This hull section links the front and rear of an underwater glider, keeps electronics dry at 12.1 MPa outside, and carries the wings and a water sensor; 20 are needed a year. It is 290 mm long and 220 mm across, and each end takes a sealed spigot 205 mm across and 36 mm long, with a 206.5 mm collar over its first 12 mm and six radial M5 threads 9 mm from the end face. Measured from the aft end, a wing bracket on each side needs M5 threads at 150 and 240 mm, 19 mm below the axis; sensor saddles on top need M5 pairs, 14 mm either side of centre, at 60 and 240 mm; a 10 mm sensor stem, whose O-rings reach 13 mm below the skin, enters on top at 150 mm; and a tray reaching 85 mm from the axis must slide through.

Pressure sets the wall. With 8 mm of 6061-T6, hoop stress is 12.1 × 110 / 8 = 166 MPa, against 276 at yield.

The threads must not pierce that wall, so three internal ribs lie under them at 60, 150 and 240 mm. They bring the metal to 21 mm and leave over 5 mm beneath the deepest M5 hole. Their bore of 177.8 mm lets the tray through.

The sensor's hole would weaken the hoop, so a boss 76 mm long thickens the wall round it and runs out smoothly 52° to each side. The rib's depth makes the reamed 10 mm bore long enough for both O-rings.

Each mouth is opened to 206.6 mm, so the spigot's O-rings pass the screw holes without touching them. The section is turned from thick tube. At 290 mm long, its middle is within reach from either end. The boss fills only part of the circle, so the metal beside it is milled away: a disc cutter of at most 100 mm diameter, which suits the boss's 50 mm run-out radius, goes in through the ribs' bore from each end. Hard anodising and paint keep the sea off. The screws' threads and seats are masked from both, so that the screws bond the section to the glider's zinc anodes.

The part in CadQuery (millimetres):

```python
"""Mid module.

z runs forward from the aft end, y is up and x to port. So MINUS_Y points down here; STARBOARD is its name in the whole glider.
Places named _X count forward from the middle of the glider's hull.
"""

from math import cos, radians, sin, sqrt, tan
import cadquery as cq

HULL_R = 110
RING_X = (-205, 95, 690)
LAND = 10
SPIGOT_L = 36
SEAL_R = 102.5
BAY_R = 102
MOUTH_R, MOUTH_L = SEAL_R + 0.8, 12  # the O-rings pass the screw holes untouched
HULL_SCREWS = 6
HULL_SCREW_IN = 9
MID_RIB_R, MID_RIB_W, MID_RIB_X = 88.9, (14, 20, 14), (-140, -50, 40)
STEM_BOSS_L, STEM_BOSS_TURN, STEM_BOSS_BLEND = 76, 52, 50  # a boss round the water sensor's bore: its length, and at how many degrees from the top and with what radius it runs out
MID_X = RING_X[0] + LAND / 2
MID_L = RING_X[1] - LAND / 2 - MID_X
STEM_D = 10
BRACKET_SCREW_Z = -19
STARBOARD = (0, -1, 0)
MINUS_Y = STARBOARD
COARSE = {5: 0.8}
CLEARANCE = {5: 5.5}  # ISO 273
POINT = tan(radians(31))  # height of a drill's point over its radius
LEAD = 1.0  # clears a curved mouth


def drilled(at, along, *side):
    """Cutter for a hole square to z, from its mouth inward; side: (depth, radius)."""
    return (
        cq.Workplane(cq.Plane(at, along, (0, 0, 1)))
        .polyline([(-LEAD, 0), *side])
        .close()
        .revolve(360, (0, 0, 0), (1, 0, 0))
    )


def sunk(at, along, d, depth, sink):
    """A through hole with a 90 degree countersink."""
    end = depth + 0.5
    return drilled(at, along, (-LEAD, sink / 2), (0, sink / 2), ((sink - d) / 2, d / 2), (end, d / 2), (end, 0))


def tapped(at, along, size, thread):
    """A blind tapped hole."""
    pitch = COARSE[size]
    r, depth = round(size - pitch + 0.01, 1) / 2, thread + 2 * pitch
    return drilled(at, along, (-LEAD, size / 2), (thread, size / 2), (thread, r), (depth, r), (depth + r * POINT, 0))


def polar(r, count, start=0):
    return [(r * cos(radians(start + 360 * k / count)), r * sin(radians(start + 360 * k / count))) for k in range(count)]


def radial(r, z, count, start=0):
    """Mouths and inward directions round a cylinder."""
    return [((r * u, r * v, z), (-u, -v, 0)) for u, v in polar(1, count, start)]


def groove(r, root, start, end):
    return [(r, start), (root, start), (root, end), (r, end)]


SEAL_BORE = [(HULL_R, 0.4), (HULL_R - 0.4, 0), (MOUTH_R + 0.5, 0), (MOUTH_R, 1.4), (MOUTH_R, MOUTH_L + 0.5), (SEAL_R, MOUTH_L + 2.7), (SEAL_R, SPIGOT_L + 1), (BAY_R, SPIGOT_L + 2)]

SHELL_HOLES = [
    sunk(*mouth, CLEARANCE[5], HULL_R - MOUTH_R, 2.24 * 5)
    for z in (HULL_SCREW_IN, MID_L - HULL_SCREW_IN)
    for mouth in radial(HULL_R, z, HULL_SCREWS)
]
SADDLE_SCREW_Y = 14
MID_TAPS = [  # blind, over the ribs
    *[tapped((s * sqrt(HULL_R ** 2 - BRACKET_SCREW_Z ** 2), BRACKET_SCREW_Z, x - MID_X), (-s, 0, 0), 5, 13) for s in (1, -1) for x in MID_RIB_X[1:]],
    *[tapped((s * SADDLE_SCREW_Y, sqrt(HULL_R ** 2 - SADDLE_SCREW_Y ** 2), x - MID_X), MINUS_Y, 5, 10) for s in (1, -1) for x in MID_RIB_X[::2]]]
STEM_HOLE = sunk((0, HULL_R, MID_RIB_X[1] - MID_X), MINUS_Y, STEM_D, HULL_R - MID_RIB_R, STEM_D + 1.6)

ribs = [p for x, w in zip(MID_RIB_X, MID_RIB_W) for p in groove(BAY_R, MID_RIB_R, x - MID_X - w / 2, x - MID_X + w / 2)]
wall = (
    cq.Workplane("XZ")
    .polyline([*SEAL_BORE, *ribs, *[(r, MID_L - z) for r, z in SEAL_BORE[::-1]]])
    .close()
    .revolve(360, (0, 0, 0), (0, 1, 0))
)

boss_plane = cq.Workplane("XY", origin=(0, 0, MID_RIB_X[1] - MID_X))
sides = [(cos(radians(90 + s * STEM_BOSS_TURN)), sin(radians(90 + s * STEM_BOSS_TURN))) for s in (-1, 1)]
boss = (
    boss_plane.circle(BAY_R + 1).circle(MID_RIB_R).extrude(STEM_BOSS_L / 2, both=True)
    .intersect(
        boss_plane.polyline([(0, 0), *[(2 * HULL_R * u, 2 * HULL_R * v) for u, v in sides]])
        .close()
        .extrude(STEM_BOSS_L / 2, both=True)
    )
)
for u, v in sides:
    boss = boss.cut(
        boss_plane.center((BAY_R - STEM_BOSS_BLEND) * u, (BAY_R - STEM_BOSS_BLEND) * v)
        .circle(STEM_BOSS_BLEND)
        .extrude(STEM_BOSS_L / 2, both=True)
    )

tube = wall.union(boss)
for hole in (*SHELL_HOLES, *MID_TAPS, STEM_HOLE):
    tube = tube.cut(hole)

result = tube
```
